- Needed: 10,000 a year, for a hand needle valve that meters and shuts off acids, ammonia and ultrapure water at 7 bar. No metal.
- Heights in mm over the port axis, valve shut.
- Orifice Ø4, its top edge at 0.4; above it a 120° seat opening to Ø8.8; below it a well down to −8.5.
- Body thread M10x1 from 3.7 to 23, then a Ø10.7 guide bore up to 38.
- A stop bush, underside at 38, bore Ø8.6, must halt the stem after 11 to 12 mm of lift.
- Packing of Ø8.32 bore from 42.5 to 46.5; gland nut, bore Ø8.6, up to 51.5.
- These pieces go on from above, and a handle after them, between 60 and 65.5. It must pull off by hand.
- At least six turns of control; 0.5 N m at either stop; allow 8.7 MPa.
- Our mouldings void at 8 mm solid.

A solid piece that fills a 10.7 mm guide would mould with voids, so it is turned from PFA rod, which also keeps parting lines off the sealing faces.

- **Needle:** 3.95 mm at the root, tapering at 8° a side to −7.5. It leaves the orifice after 7.9 turns and hangs 1 mm above the well's floor.
- **Shut-off cone:** 120°, matching the seat, out to 8.4 mm.
- **Thread:** from 4.5 to 22, then a relief. Fully open, 7 mm stays engaged.
- **Collar:** 10.65 mm, 0.05 mm under its guide. Its top at 26.5 gives 38 − 26.5 = 11.5 mm of lift.
- **Shank:** 8.4 mm, 0.08 mm over the packing's bore and free in bush and gland nut.
- **Handle end:** four milled keyways, 1.8 mm wide and 2.7 mm deep, carry the torque. A groove 0.2 mm deep takes a snap bead. Its 8 mm core sees √3 x 16 x 500 / (π x 8³) = 8.6 MPa. The keyways, cut to 2 mm from the axis, leave less: a polar moment of 338 mm⁴, so at least √3 x 500 x 4.2 / 338 = 10.8 MPa. As drawn, the end misses the 8.7 MPa allowed, and no sure cure passes the Ø8.6 bores of bush and gland nut. The end needs 8 mm solid, which leaves keyways 0.2 mm deep in this shank. Even eight of them, along the end's full 4.3 mm, would be pressed at 500 / (8 x 4.3 x 0.2 x 4.1) = 17.7 MPa. So the lead engineer must choose before any stem is made. One way, the shank grows to 10.4 mm, with keyways cut only 1.2 mm in from its surface, so that 8 mm stays solid inside them and the handle presses on them at 500 / (4 x 2.7 x 1.2 x 4.6) = 8.4 MPa; the collar, its guide, the bush, packing, gland nut, neck, flange, panel nut and handle socket grow by the same 2 mm. The neck is then M18x1 instead of M16x1 and no longer passes a 16.5 mm panel hole: the buyer must first agree to one of 18.5 mm. The other way, the 0.5 N m at the stops comes down to less than 0.5 x 8.7 / 10.8 = 0.4 N m, which gives up a need. The larger hole is the better choice, as it keeps the torque. Until that is settled, the model below keeps the 8.4 mm shank and the 10.65 mm collar, and with them the miss.

The part in build123d (millimetres):

```python
"""Stem."""

from math import radians, tan
from build123d import *

CLOSE_PLAY = 0.05
STEM_D = 10
BUSH_D = 12
LEAD_IN, EDGE = 0.6, 0.3  # chamfers at the start of a thread and of a fit
ORIFICE_D, SEAT_Z, SEAT_ANGLE = 4, 0.4, 60  # the seat rises from the orifice to the chamber's wall
GUIDE_D = 10.7
BOX_FROM = 42.5
BUSH_H = 4.5
BUSH_Z = BOX_FROM - BUSH_H
STROKE = 11.5
HANDLE_TOP = 65.5
HANDLE_T = 3.2
HUB_H = 2.3
SHANK_D, SHANK_TO = 8.4, HANDLE_TOP - HANDLE_T - HUB_H
STEM_TOP = 64.3
SLOT_W, SLOT_H, SLOT_ROOT = 1.8, 2.7, 2  # the handle's ribs drive four keyways in the stem's end
BEAD = 0.2
BEAD_LEAD = 0.6
BEAD_LAND = 0.4
STOP_D, STOP_H = GUIDE_D - CLOSE_PLAY, 2.5  # collar that meets the stop bush when open
STOP_TO = BUSH_Z - STROKE
STOP_FROM = STOP_TO - STOP_H
RELIEF_D, RELIEF_W = 8.6, 2  # ends the thread
PILOT_D, PILOT_TO = 8.4, 4.5  # plain length between the shut-off cone and the thread
NEEDLE_D, NEEDLE_ANGLE, NEEDLE_TIP = ORIFICE_D - CLOSE_PLAY, 8, -7.5


def on_seat(d):
    """The point (radius, z) at that diameter of the seat and of the stem's shut-off cone."""
    return d / 2, SEAT_Z + (d - ORIFICE_D) / 2 / tan(radians(SEAT_ANGLE))


def needle_r(z):
    """Radius of the metering needle."""
    r, root = on_seat(NEEDLE_D)
    return r + (z - root) * tan(radians(NEEDLE_ANGLE))


def revolved(*points):
    """A solid of revolution about Z through (radius, z) points."""
    with BuildPart() as solid:
        with BuildSketch(Plane.XZ):
            Polygon(*points, align=None)
        revolve(axis=Axis.Z)
    return solid.part


def four_slots(width, depth, top):
    """Round-ended slots that run outward from SLOT_ROOT."""
    with BuildPart() as slots:
        with BuildSketch(Plane.XY.offset(top)):
            with PolarLocations(SLOT_ROOT + BUSH_D / 2, 4):
                SlotOverall(BUSH_D, width)
        extrude(amount=-depth)
    return slots.part


def needle_end():
    """Needle, shut-off cone, pilot and the start of the thread, as (radius, z)."""
    return [(needle_r(NEEDLE_TIP), NEEDLE_TIP), on_seat(NEEDLE_D), on_seat(PILOT_D),
            (PILOT_D / 2, PILOT_TO), (STEM_D / 2, PILOT_TO + LEAD_IN)]


def handle_end():
    """Shank, groove for the handle's bead and lead-in, as (radius, z)."""
    r, land = SHANK_D / 2, SHANK_TO + BEAD_LEAD
    return [(r, STOP_TO), (r, SHANK_TO), (r - BEAD, land), (r - BEAD, land + BEAD_LAND), (r, land + BEAD_LAND + BEAD),
            (r, STEM_TOP - LEAD_IN), (r - EDGE, STEM_TOP)]


# Too thick to mould solid with its handle, so turned from rod with the handle snapped on
relief = STOP_FROM - RELIEF_W
with BuildPart() as stem:
    add(revolved(
        (0, NEEDLE_TIP), *needle_end(), (STEM_D / 2, relief), (RELIEF_D / 2, relief), (RELIEF_D / 2, STOP_FROM),
        (STOP_D / 2 - EDGE, STOP_FROM), (STOP_D / 2, STOP_FROM + EDGE), (STOP_D / 2, STOP_TO), *handle_end(), (0, STEM_TOP)))
    add(four_slots(SLOT_W, SLOT_H, STEM_TOP), mode=Mode.SUBTRACT)

result = stem.part
```
